A toy vehicle's drill is made of six loose blades round a core. This is the core. Distances are from the end face of the coupling that turns it, in mm.

1. The coupling is 5.5 across. Its socket is 3.4 across, 2.9 over a flat, and 6.5 deep.
2. Each blade is 32.5 long and 14 deep. Its spine faces the axis and is 3.7 wide; the blade widens to 12.4 at 8.5 from the spine.
3. Each spine has a slot 2.0 wide, from 3.1 to 11.7 from the blade's rear end, and a cross groove 1.3 wide and 0.35 deep at 24.5.
4. Tabs stand 2.5 beyond each blade's outer side, 6 either side of its middle. The floor is 23.7 below the axis.
5. The drill needs a pointed look, but no sharp tip.
6. 160 rpm, and 2.9 mN·m if blocked.
7. A child fits and removes the blades and the drill by hand.
8. 200,000 a year.

The spines' width sets the radius. Six of them, 3.7 wide, would touch at 1.85 / tan 30° = 3.2 mm from the axis, so I seat them at 3.6. The tabs' corners then reach 21.0, which clears the floor by 2.7.

Each blade's slot is pressed over a fin 2.09 wide and 8.5 long, and the slotted spine gives a little. A collar of 3.9 radius fits the cross grooves and locates the blades toward their tips. Between them the shaft is 3.8 across. A flange 11 across and 1.3 thick stands behind the blades.

A plug with a flat goes 5.5 into the coupling and takes the torque. Only the 1 mm next to the flange is 3.44 across and grips; a 0.05 bevel on its round side leads it in. A plug of that size all along would grip too hard for a child: 0.04 oversize in ABS presses with about 8 MPa on 55 mm², and at a friction of 0.3 that takes 130 N to pull out. So the rest of the plug, flat included, is 0.1 thinner and runs free in the socket; the pull falls to about 25 N. In front, a fluted cone runs out to a blunt end 1.8 across.

It is one ABS moulding, parted along the axis. The gaps beside the two fins that lie in the parting can't be drawn by the main halves, so two slides form them.

CAD program (build123d, mm):

```python
"""Drill core. Z runs along its axis toward the coupling, whose end face lies at Z = -47.2; the point is at -93. Six blades sit on its fins and its collar, behind the fluted point."""

import math
from build123d import *

ON = None  # in an outline: (x, y) is a sharp corner, (x, y, r) a rounded one, (x, y, ON) a point on a curve
DRAFT = 1  # degrees
FINE_DRAFT = 0.6  # on pegs, bosses and ribs
PRESS = 0.04  # interference of the plug's grip in the coupling's socket
PLAY = 0.2  # end float and running clearance
COUPLING_D = 5.5
COUPLING_TIP = -47.2
COUPLING_SOCKET = (3.4, 2.9, 6.5)  # for the drill core: diameter, across its flat, depth
BLADE_SLOT = (3.1, 11.7, 2)  # for a fin of the drill core: from, to, width
BLADE_GROOVE = (24.5, 1.3, 0.35)  # for the core's collar: middle, width, depth
BLADES = 6
PLUG_LENGTH = 5.5
PLUG_GRIP = 1.3  # length next to the flange that grips, with its 0.3 bevel, of which 0.05 stands out from the rest of the plug
PLUG_PLAY = 0.06  # of the rest in the socket, so that a child can pull the drill out
DRILL_FLANGE = (11, 1.3)  # diameter, thickness
DRILL_SHAFT_D = 3.8
DRILL_SEAT = 3.6  # radius at which the spines lie
DRILL_FIN = 5.8  # radius
FIN_PRESS = 0.09  # the slotted spine gives
DRILL_CONE = [(-79.2, 3.2, 1.9), (-80, 5.3, 2.1), (-91.6, 1.7, 1.15), (-93, 0.9, 0.8)]  # place, radius of its four ribs and of the flutes between
DRILL_RIB = 1.3


def polar(length, angle, origin=(0, 0)):
    return (origin[0] + length * math.cos(math.radians(angle)), origin[1] + length * math.sin(math.radians(angle)))


def lean(height, draft=DRAFT):
    return abs(height) * math.tan(math.radians(draft))


BLADE_START = COUPLING_TIP - DRILL_FLANGE[1] - PLAY  # where the blades begin on the drill


def outline(points, z=0, inset=0):
    """The face at height z that lies inset inside these points."""
    flat = [Vector(p[0], p[1], z) for p in points]
    count = len(flat)
    hand = math.copysign(1, sum(flat[k - 1].cross(flat[k]).Z for k in range(count)))
    inward = [Vector(0, 0, hand).cross((flat[k] - flat[k - 1]).normalized()) for k in range(count)]
    flat = [p + (a + b) * (inset / (1 + a.dot(b))) for p, a, b in zip(flat, inward, inward[1:] + inward[:1])]
    corners = [k for k, p in enumerate(points) if len(p) == 2 or p[2] is not ON]
    runs = [[flat[k % count] for k in range(a, b + 1 + count * (b <= a))] for a, b in zip(corners, corners[1:] + corners[:1])]
    sides = [Edge.make_line(*run) if len(run) == 2 else Edge.make_spline(run) for run in runs]
    cuts = []
    for k, before, after in zip(corners, sides[-1:] + sides[:-1], sides):
        bend = math.atan2((before % 1).cross(after % 0).Z, (before % 1).dot(after % 0))
        radius = max(points[k][2] - inset * math.copysign(1, bend * hand), 0.15) if len(points[k]) > 2 else 0
        cuts.append(min(radius * math.tan(abs(bend) / 2), 0.49 * before.length, 0.49 * after.length))
    sides = [s.trim(a / s.length, 1 - b / s.length) if a or b else s for s, a, b in zip(sides, cuts, cuts[1:] + cuts[:1])]
    edges = []
    for cut, before, after in zip(cuts, sides[-1:] + sides[:-1], sides):
        if cut and before.geom_type == after.geom_type == GeomType.LINE:
            edges.append(Edge.make_tangent_arc(before @ 1, before % 1, after @ 0))
        elif cut:
            edges.append(Edge.make_spline([before @ 1, after @ 0], [before % 1, after % 0]))
        edges.append(after)
    return Face(Wire(edges))


def skinned(faces, ruled=True):
    return Solid.make_loft([face.outer_wire() for face in faces], ruled)


def prism(points, z0, z1, inset=0, draft=DRAFT, bevel=0):
    """An outline drawn from z0 to z1; it narrows by the draft and may end in a bevel."""
    levels = [(z0, inset), (z1 - math.copysign(bevel, z1 - z0), inset + lean(abs(z1 - z0) - bevel, draft))]
    if bevel:
        levels.append((z1, levels[1][1] + bevel))
    return skinned([outline(points, *level) for level in levels])


def both_sides(points):
    """A half outline (x, half width), closed by its mirror image."""
    return [*points, *[(p[0], -p[1], *p[2:]) for p in points[::-1]]]


def revolved(section):
    return Solid.revolve(Plane.XZ * outline(section), 360, Axis.Z)


def post(at, d, z0, z1, draft=FINE_DRAFT, bevel=0):
    """A round boss, pin or core that is d across at z0 and narrows toward z1."""
    end, neck = d / 2 - lean(z1 - z0, draft), z1 - math.copysign(bevel, z1 - z0)
    section = [(0, z0), (d / 2, z0), *([(end, neck), (end - bevel, z1)] if bevel else [(end, z1)]), (0, z1)]
    return Pos(at[0], at[1]) * Solid.revolve(Plane.XZ * outline(section), 360, Axis.Z)


def oblong(x0, x1, y0, y1, radius=0):
    return [(x, y, radius) if radius else (x, y) for x, y in ((x0, y0), (x1, y0), (x1, y1), (x0, y1))]


def turned(points, angle, at=(0, 0)):
    return [(*polar(p[1], angle + 90, polar(p[0], angle, at)), *p[2:]) for p in points]


def plug_body(grow, depth):
    """The room of the coupling's socket, or with grow a length of the plug that goes into it."""
    bore, flat, _ = COUPLING_SOCKET
    return post((0, 0), bore + grow, COUPLING_TIP, COUPLING_TIP + depth, bevel=0.3 * bool(grow)) & prism(oblong(-bore, flat - bore / 2 + grow / 2, -bore, bore), COUPLING_TIP, COUPLING_TIP + depth)


def drill_fin():
    """It stands along +Y. A blade's slot is pressed over it."""
    start, end, width = BLADE_SLOT
    half = (width + FIN_PRESS) / 2
    section = [(0, half + lean(DRILL_SEAT, FINE_DRAFT)), (DRILL_SEAT, half), (DRILL_FIN - 0.5, half), (DRILL_FIN, half - 0.3)]
    return Solid.extrude(outline(turned(both_sides(section), 90), BLADE_START - start - 0.05), (0, 0, start - end + 0.1))


def drill_star(place, rib, flute):
    half = min(DRILL_RIB / 2, flute / 2)
    return outline([p for k in range(4) for p in turned([(rib, -half), (rib, half), polar(flute, 45)], 90 * k)], place)


flange_d, flange_t = DRILL_FLANGE
collar, collar_r = BLADE_START - BLADE_GROOVE[0], DRILL_SEAT + BLADE_GROOVE[2] - 0.05
shaft, plug, taper = DRILL_SHAFT_D / 2, COUPLING_D / 2, lean(flange_d / 2, 1.5)
with BuildPart() as core:
    add(revolved([(0, COUPLING_TIP), (plug - 0.6, COUPLING_TIP), (flange_d / 2, COUPLING_TIP - taper), (flange_d / 2, COUPLING_TIP - flange_t + taper), (shaft, COUPLING_TIP - flange_t),
                  (shaft, collar + 0.58), (collar_r, collar + 0.5), (collar_r, collar - 0.5), (shaft, collar - 0.58), (shaft, DRILL_CONE[1][0]), (0, DRILL_CONE[1][0])]))
    add(plug_body(-PLUG_PLAY, PLUG_LENGTH))
    add(plug_body(PRESS, PLUG_GRIP))
    with PolarLocations(0, BLADES):
        add(drill_fin())
    add(skinned([drill_star(*section) for section in DRILL_CONE]))

result = core.part
```
